- Middle section of a small servo's housing. It must carry about 2 W from the motor to the outside air for long spells. 5,000 a year.
- Datum: middle of the lower face, x lengthways, z up. Outline 40 x 20 mm, shared with the pieces above and below.
- Both neighbours enter with lips up to 1 mm high, 37.14 x 17.14 mm, corners cut off; a 0.7 mm sealing cord lies round each.
- Motor at x = 8.6: 15 mm across, 15 mm long, hanging from the top face. Eight wires leave its rear toward -x through a block 4 mm wide.
- Below it: a pad squeezed to 2.15 mm, then a 0.8 mm board with its underside at z = 0.75, 16.9 mm wide, from x = -15.6 to 18.45, its corners cut off like the lips'.
- Angle sensor at x = -10, hanging from the top: 11 x 15.5 mm, 6.6 mm deep.
- Rubber lead grommet at the -x end: neck squeezed to 5.8 x 2.8 mm, centred at z = 1.92. Its collar, 6.6 mm wide, lies on the outer face up to z = 3.52.
- Four 2 mm screws at (±17.7, ±7.7).
- Splashes and dust.

The height follows from the stack: 15 + 2.15 + 0.8 + 0.75 = 18.7 mm. Nearly every wall runs straight through, so I slice a hollow 6063 extrusion and mill its inside from the two ends. The die suits 5,000 a year, and the alloy conducts and anodises well.

The section leaves 0.2 mm a side in the motor's cradle, which is then bored to 15.1 mm H8 so the can lies close to metal. A 5.6 mm slot lets the wire block pass. Below z = 6 the cradle is cut away for the wires and board.

Both ends get a register and a rebate 0.52 mm high, which squeezes the cord by 26 %. A ledge at 1.7 mm stops the board from rising.

Eleven grooves, 0.7 wide and 0.3 deep, add surface and leave 1.7 mm of the 2 mm wall, or 1.05 mm where the lowest one passes the register. The lowest two skip the cable end, so the grommet's collar meets a flat face. The upright corners are bevelled 1.4 mm.

CAD program (FreeCAD, mm):

```python
"""Middle case."""

import math
import FreeCAD as App
import Part
from FreeCAD import Vector

length, width, corner_r = 40, 20, 0.8
case_h = 18.7
screw_x = 17.7
screw_y = 7.7
screw_clear = 2.2
joint_wall, joint_corner, joint_r = 1.35, 5.1, 2
rebate_w = 0.8
rebate_h = 0.52
stage_1 = (0.3, 8, 46, 0.5, 0.05)
stage_4 = (0.5, 10, 32, 0.45, 0.05)


def centres(stage):
    return stage[0] * (stage[1] + stage[2]) / 2


output_x = -10
centre_x = output_x + centres(stage_4)
motor_x = centre_x + centres(stage_1)
case_wall, cradle_d, cradle_wall, cradle_end, wire_slot = 2, 15.1, 1.4, 12, 5.6
cradle_z, cradle_stock, board_ledge, deck_register, void_r = 6, 0.2, 1.7, 1.3, 0.8
groove_w, groove_depth, groove_pitch, groove_z, grooves, grooves_left_out = 0.7, 0.3, 1.45, 1.6, 11, 2
bevel, bevel_z, bevel_top = 1.4, 2.5, 17.4
sleeve_w = 5.8
neck_h = 2.8
lead_notch_h = rebate_h + neck_h  # the neck lies over the gasket, level with the roof of its rebate
screw_places = [(sx * screw_x, sy * screw_y) for sx in (-1, 1) for sy in (-1, 1)]


def block(l, w, h, x=0, z=0):
    """A box centred on (x, 0), standing on z."""
    return Part.makeBox(l, w, h, Vector(x - l / 2, -w / 2, z))


def prism(points, h):
    face = Part.Face(Part.makePolygon(points + points[:1]))
    return face.extrude(Vector(0, 0, h))


def uprights(shape):
    """The upright edges of a prism."""
    return [e for e in shape.Edges if e.BoundBox.ZLength > 0.1]


def footprint():
    body = block(length, width, case_h)
    return body.makeFillet(corner_r, uprights(body))


def register(h, grow=0, z=0):
    """The outline of the case joints, grown or shrunk: its cut corners pass inside the four screws."""
    x = length / 2 - (joint_wall - grow)
    y = width / 2 - (joint_wall - grow)
    c = joint_corner + grow * (2 - math.sqrt(2))
    body = prism([
        Vector(x, c - y, 0), Vector(x, y - c, 0),
        Vector(x - c, y, 0), Vector(c - x, y, 0),
        Vector(-x, y - c, 0), Vector(-x, c - y, 0),
        Vector(c - x, -y, 0), Vector(x - c, -y, 0),
    ], h)
    return body.makeFillet(joint_r + grow, uprights(body)).translated(Vector(0, 0, z))


def case_voids():
    """The hollow of the extrusion: the electronics' room, the motor's cradle, and the slot between them down which the motor's wires pass."""
    motor = Vector(motor_x, 0, 0)
    inside = register(case_h, joint_wall - case_wall)

    room = inside.cut(Part.makeCylinder(cradle_d / 2 + cradle_wall, case_h, motor))
    room = room.cut(block(length, width, case_h, motor_x + length / 2))
    room = room.makeFillet(void_r, [e for e in uprights(room) if e.CenterOfMass.x > 0])

    bay = inside.common(block(length, width, case_h, cradle_end + length / 2))
    bay = bay.fuse(Part.makeCylinder(cradle_d / 2 - cradle_stock, case_h, motor)).removeSplitter()
    bay = bay.makeFillet(void_r / 2, [e for e in uprights(bay) if abs(e.CenterOfMass.x - cradle_end) < 0.01])

    slot = block(cradle_d, wire_slot, case_h, motor_x - cradle_d / 2)
    void = room.fuse(bay).fuse(slot).removeSplitter()
    return void.makeFillet(void_r / 2, [
        e for e in uprights(void)
        if abs(abs(e.CenterOfMass.y) - wire_slot / 2) < 0.01 and abs(e.CenterOfMass.x) < motor_x
    ])


part = footprint()

# Hollows, registers and gasket rebates
part = part.cut(case_voids())
part = part.cut(Part.makeCylinder(cradle_d / 2, case_h, Vector(motor_x, 0, 0)))
part = part.cut(register(cradle_z, joint_wall - case_wall))
part = part.cut(register(board_ledge))
part = part.cut(register(rebate_h, rebate_w))
part = part.cut(register(deck_register, z=case_h - deck_register))
part = part.cut(register(rebate_h, rebate_w, case_h - rebate_h))
part = part.removeSplitter()

# Cooling grooves; the lowest two leave the cable end plain; square at the bottom
for k in range(grooves):
    z = groove_z + k * groove_pitch - groove_w / 2
    groove = block(length + 2, width + 2, groove_w, z=z)
    groove = groove.cut(block(length - 2 * groove_depth, width - 2 * groove_depth, groove_w, z=z))
    if k < grooves_left_out:
        groove = groove.cut(block(4, width - 2 * groove_depth, groove_w, -length / 2, z))
    part = part.cut(groove)

# Bevelled corners
diamond = prism([Vector(bevel, 0, 0), Vector(0, bevel, 0), Vector(-bevel, 0, 0), Vector(0, -bevel, 0)],
                bevel_top - bevel_z)
for sx in (-1, 1):
    for sy in (-1, 1):
        part = part.cut(diamond.translated(Vector(sx * length / 2, sy * width / 2, bevel_z)))

# Notch of the strain relief, and screw holes
part = part.cut(block(2 * case_wall + 2, sleeve_w, lead_notch_h, -length / 2))
for x, y in screw_places:
    part = part.cut(Part.makeCylinder(screw_clear / 2, case_h, Vector(x, y, 0)))

result = part.removeSplitter()
Part.show(result)
```
